This base piece carries a robot arm on a 200 mm square pedestal, with four M8 cap screws at 45° and two 8 mm dowels at 0° and 180°, 8 mm proud, all on a 170 mm circle. Measured up from the pedestal, the arm's turning housing, 151 mm in diameter, begins at 95.7 mm; a fixed plug of 139.9 mm reaches 14 mm down from there, with sixteen radial M5 threads at 88 mm, the first at 11.25°, and a 4 mm key pin at 0°, 90.7 mm up. A rubber band, stretched over a seat 148.2 mm in diameter, covers the screws in those threads, and a 1 mm slide ring lies in a 1.2 mm gap under the turning housing. A 9 mm cable enters at pedestal level at 90° and rises on the axis through a gland plate, held by two M4 screws 31 mm apart, with a 21 mm long gland below it and about 40 mm more for the cable's bend; above that plate the cable's earth core is fixed to the piece by an M4 screw, 30 mm from the axis at 0°; the piece bears 454 N m of tilt and 330 N m of twist indoors, and 1,000 are needed a year.

The piece is a hollow cone, turned from 6061 bar: 190 mm wide at the pedestal and 151 mm below the turning housing. At this volume, turning and milling avoid a casting die.

In the worst direction, tilt puts 454 / (2 x 0.085) = 2.7 kN on one M8 screw, which a 16 mm rim takes. Pockets flare outward above the screws, so a key reaches them. One dowel has a round hole and the other a slot, so their spacing need not be exact.

The neck has a 140 mm bore and a 4.1 mm wall for the countersunk M5 screws. Tilt stresses it to about 10 MPa across those holes. A slot in its end takes the key pin.

A 7 mm web at 67 mm carries the gland plate and leaves room for the cable to bend. Milled bays between the screws and dowels remove weight, and a 12 x 16 mm notch admits the cable. Besides the cable's opening, the web has only three M4 threads, for the gland plate and the earth core: nothing else is fastened to it, and more holes would only cost drilling.

CAD program (FreeCAD, mm):

```python
"""Foot."""

import math

import FreeCAD as App
import Part
from FreeCAD import Vector

UP, DOWN = Vector(0, 0, 1), Vector(0, 0, -1)
CLEARANCE = {2: 2.4, 3: 3.4, 4: 4.5, 5: 5.5, 6: 6.6, 8: 9}
LEAD_IN = 0.5
SLIP = 0.04
KEY = 4
KEY_FLOOR = -7.5
DRAW = 0.04  # a neck's countersinks lie so much nearer its shoulder than the threads, and draw the spigot home
SHOULDER_HEIGHT = 180.7
NECK_STEP = 1.4
JOINT_GAP = 1.2  # between a neck and the next housing, filled by the slide ring

# the large joint, which the foot carries
R = 75.5  # barrel
BAND = 14
PORT_Z = 85
SCREW = 5  # thread of the gear, output and band screws
FLANGE_R = 70
BAND_SCREWS = 16
NECK_R = R - NECK_STEP
COUNTERSINK = 2.24 * SCREW + 0.5
BAND_SCREW_Z = COUNTERSINK / 2 + 0.5 - BAND

FOOT_R, FOOT_RIM, FOOT_BOLT_R, FOOT_PIN = 95, 16, 85, 8
FOOT_MOUTH = SHOULDER_HEIGHT - PORT_Z
FOOT_HOLLOW_R, FOOT_CEILING, FOOT_WEB = 72, 67, 7
FOOT_BAYS = ((86, 26), (80, 46))  # radius and depth of the bays between the bolts and pins
FOOT_LOBE, FOOT_LOBE_R, FOOT_BAY_CORNER = 15, 88, 8.5
BOLT_POCKET_R, BOLT_POCKET_FLARE = 8.5, 50
LEAD_NOTCH = (12, 16)
GLAND_SCREW_R = 15.5
GLAND_WAY = 20
FOOT_PIN_HOLE, FOOT_PIN_SLOT, FOOT_PIN_DEPTH = 8.05, 12, 10
EARTH_SPOT = Vector(30, 0, FOOT_CEILING + FOOT_WEB)


def polar(r, angle, z=0):
    return Vector(r * math.cos(math.radians(angle)), r * math.sin(math.radians(angle)), z)


def spaced(count, first=0):
    return [first + k * 360 / count for k in range(count)]


def tan(angle):
    return math.tan(math.radians(angle))


def line(a, b):
    return Part.LineSegment(a, b).toShape()


def arc(a, middle, b):
    return Part.Arc(a, middle, b).toShape()


def outline(points):
    """A closed outline. A third number rounds that corner if positive, and chamfers it if negative."""
    places = [Vector(p[0], p[1], 0) for p in points]
    corners = []
    for k, p in enumerate(points):
        corner = places[k]
        size = p[2] if len(p) == 3 else 0
        if size == 0:
            corners.append((corner, corner, None))
            continue
        back = (places[k - 1] - corner).normalize()
        ahead = (places[(k + 1) % len(places)] - corner).normalize()
        if size > 0:
            half = back.getAngle(ahead) / 2
            reach = size / math.tan(half)
            start, end = corner + back * reach, corner + ahead * reach
            middle = corner + (back + ahead).normalize() * (size / math.sin(half) - size)
            corners.append((start, end, arc(start, middle, end)))
        else:
            start, end = corner - back * size, corner - ahead * size
            corners.append((start, end, line(start, end)))
    edges = []
    for k, (start, end, edge) in enumerate(corners):
        edges.append(line(corners[k - 1][1], start))
        if edge:
            edges.append(edge)
    return Part.Face(Part.Wire(edges))


def holes(at, along, d, depth, countersink=0):
    """Like holes: their mouths, the way in, and how they are finished."""
    tools = []
    for p in at:
        tools.append(Part.makeCylinder(d / 2, depth, p, along))
        if countersink:
            tools.append(Part.makeCone(countersink / 2, 0.5, countersink / 2 - 0.5, p, along))
    return tools


def band_angles():
    return spaced(BAND_SCREWS, 180 / BAND_SCREWS)


def neck_holes(mouth):
    """Countersunk holes round a neck, which the band covers."""
    tools = []
    for a in band_angles():
        p = polar(NECK_R, a, mouth + BAND_SCREW_Z - DRAW)
        tools += holes([p], polar(-1, a), CLEARANCE[SCREW], NECK_R - FLANGE_R + 0.5, COUNTERSINK)
    return tools


def key_slot(mouth):
    """The slot in a neck's end that takes the spigot's dowel, so that the two fit one way only."""
    length, width = NECK_R - FLANGE_R + KEY, KEY + SLIP
    corner = Vector((FLANGE_R + NECK_R) / 2 - length / 2, -width / 2, mouth + KEY_FLOOR)
    return Part.makeBox(length, width, -KEY_FLOOR, corner)


def neck_section(lift=0):
    return [(NECK_R, lift - BAND), (NECK_R, lift - JOINT_GAP),
            (FLANGE_R, lift - JOINT_GAP, -0.3), (FLANGE_R, lift - BAND)]


def foot_section():
    web_top = FOOT_CEILING + FOOT_WEB
    seat = FOOT_MOUTH - BAND
    return [(FOOT_HOLLOW_R, 0), (FOOT_R, 0, -LEAD_IN), (FOOT_R, FOOT_RIM, 10), (R, seat), *neck_section(FOOT_MOUTH),
            (FLANGE_R - 4, seat), (FLANGE_R - 4, web_top, 2), (GLAND_WAY / 2, web_top), (GLAND_WAY / 2, FOOT_CEILING), (FOOT_HOLLOW_R, FOOT_CEILING, 6)]


def foot_bays(r):
    """A disc that leaves a lobe round each bolt and pin, with rounded corners."""
    corner_r = r - FOOT_BAY_CORNER
    reach = FOOT_LOBE + FOOT_BAY_CORNER
    turn = math.degrees(math.acos((corner_r ** 2 + FOOT_LOBE_R ** 2 - reach ** 2) / (2 * corner_r * FOOT_LOBE_R)))
    angles = sorted([*spaced(4, 45), 0, 180])
    edges = []
    for a, following in zip(angles, angles[1:] + [360]):
        lobe = polar(FOOT_LOBE_R, a)
        sides = []
        for side in (a - turn, a + turn):
            centre = polar(corner_r, side)
            to_lobe = (lobe - centre).normalize()
            middle = centre + (polar(1, side) + to_lobe).normalize() * FOOT_BAY_CORNER
            sides.append((polar(r, side), middle, centre + to_lobe * FOOT_BAY_CORNER))
        (rim_1, middle_1, lobe_1), (rim_2, middle_2, lobe_2) = sides
        edges += [arc(rim_1, middle_1, lobe_1),
                  arc(lobe_1, polar(FOOT_LOBE_R - FOOT_LOBE, a), lobe_2),
                  arc(lobe_2, middle_2, rim_2),
                  arc(rim_2, polar(r, (a + following) / 2), polar(r, following - turn))]
    return Part.Face(Part.Wire(edges))


def bolt_pocket():
    """The flared pocket round a foot bolt that stands on +x."""
    tip, end = FOOT_BOLT_R - BOLT_POCKET_R / math.sin(math.radians(BOLT_POCKET_FLARE)), FOOT_R + 16
    half = (end - tip) * tan(BOLT_POCKET_FLARE)
    return outline([(tip, 0, BOLT_POCKET_R), (end, -half), (end, half)])


FOOT_BOLTS = [polar(FOOT_BOLT_R, a) for a in spaced(4, 45)]
FOOT_PINS = [polar(FOOT_BOLT_R, a) for a in spaced(2)]
GLAND_SCREWS = [polar(GLAND_SCREW_R, a, EARTH_SPOT.z) for a in spaced(2, 60)]
FOOT_HOLES = [*holes(FOOT_BOLTS, UP, CLEARANCE[8], FOOT_RIM, CLEARANCE[8] + 2 * LEAD_IN),
              *holes(FOOT_PINS[:1], UP, FOOT_PIN_HOLE, FOOT_PIN_DEPTH, FOOT_PIN + 2 * LEAD_IN),
              *holes(FOOT_PINS[:1], UP, FOOT_PIN_HOLE - 0.2, FOOT_PIN_DEPTH + 1),  # drilled deeper than it is reamed
              *holes(GLAND_SCREWS + [EARTH_SPOT], DOWN, 4, FOOT_WEB)]


def foot_pin_slot():
    """One dowel of the column has a hole with play, the other this slot."""
    r = FOOT_PIN_HOLE / 2
    half = FOOT_PIN_SLOT / 2 - r
    a, b, c, d = Vector(-half, -r, 0), Vector(half, -r, 0), Vector(half, r, 0), Vector(-half, r, 0)
    slot = Part.Face(Part.Wire([line(a, b), arc(b, Vector(half + r, 0, 0), c),
                                line(c, d), arc(d, Vector(-half - r, 0, 0), a)]))
    return slot.translated(FOOT_PINS[1])


section = outline(foot_section()).rotated(Vector(0, 0, 0), Vector(1, 0, 0), 90)
foot = section.revolve(Vector(0, 0, 0), UP, 360)
for r, depth in FOOT_BAYS:
    foot = foot.cut(foot_bays(r).extrude(UP * depth))
pocket = bolt_pocket().extrude(UP * FOOT_MOUTH).translated(UP * FOOT_RIM)
for angle in spaced(4, 45):
    foot = foot.cut(pocket.rotated(Vector(0, 0, 0), UP, angle))
foot = foot.cut(Part.makeBox(LEAD_NOTCH[0], 30, LEAD_NOTCH[1], Vector(-LEAD_NOTCH[0] / 2, FOOT_R - 15, 0)))
foot = foot.cut(foot_pin_slot().extrude(UP * FOOT_PIN_DEPTH))
for tool in [*FOOT_HOLES, *neck_holes(FOOT_MOUTH), key_slot(FOOT_MOUTH)]:
    foot = foot.cut(tool)

result = foot.removeSplitter()
Part.show(result)
```
